A robot's hardened tool shaft, 16 mm across with ball grooves along it, slides 200 mm up and down, and this part ends the stroke at either end by meeting a rubber ring of 26 mm outside and 18 mm inside diameter. It must be set by hand anywhere along the shaft without marking the grooves; the lower one has 15 mm of free length above the tool's flat, and the upper one passes a 37 mm opening. The drive can press it with 330 N on top of 34 N of weight, and 120 are needed a year.

A set screw can't bite a hardened shaft and could damage its grooves, so the collar clamps all round. It is turned from C45 steel, bored 16.04 mm, slit 1.5 mm wide and drawn shut by one M3 screw. Tightened to 2 kN, the screw presses each half at least that hard: 2 × 2,000 × 0.12 = 480 N of grip against 364 N. That is to be tested.

The 28 mm outside diameter covers the rubber ring. Over the screw head it measures 31 mm, which passes the opening. A length of 9 mm leaves 1.6 mm beside the 5.8 mm recess for the head. The edges are chamfered, and the part is blackened.

CAD program (FreeCAD, mm):

```python
"""Collar."""

import FreeCAD as App
import Part
from FreeCAD import Vector

COLLAR = 9
COLLAR_D = 28
COLLAR_SLIT, COLLAR_SCREW, COLLAR_SEAT, COLLAR_RECESS = 1.5, 11, 4, 5.8
CLEAR = {3: 3.4, 4: 4.5, 5: 5.5, 6: 6.6, 8: 9}


def turned(profile):
    """Revolves corners (radius, z) about the z axis."""
    points = [Vector(x, 0, z) for x, z in profile]
    face = Part.Face(Part.makePolygon(points + points[:1]))
    return face.revolve(Vector(0, 0, 0), Vector(0, 0, 1), 360)


COLLAR_SECTION = [(8.52, 0), (13.5, 0), (COLLAR_D / 2, 0.5), (COLLAR_D / 2, COLLAR - 0.5), (13.5, COLLAR), (8.52, COLLAR), (8.02, COLLAR - 0.5), (8.02, 0.5)]


def make_collar():
    """Slit, and drawn shut on the hard quill by one screw."""
    r = COLLAR_D / 2
    along = Vector(0, -1, 0)

    def screw(y):
        return Vector(COLLAR_SCREW, y, COLLAR / 2)

    collar = turned(COLLAR_SECTION)
    collar = collar.cut(Part.makeBox(r, COLLAR_SLIT, COLLAR, Vector(0, -COLLAR_SLIT / 2, 0)))
    collar = collar.cut(Part.makeCylinder(COLLAR_RECESS / 2, r - COLLAR_SEAT, screw(-COLLAR_SEAT), along))
    collar = collar.cut(Part.makeCylinder(CLEAR[3] / 2, COLLAR_SEAT, screw(0), along))
    collar = collar.cut(Part.makeCylinder(3 / 2, r, screw(r), along))
    return collar.removeSplitter()


result = make_collar()
Part.show(result)
```
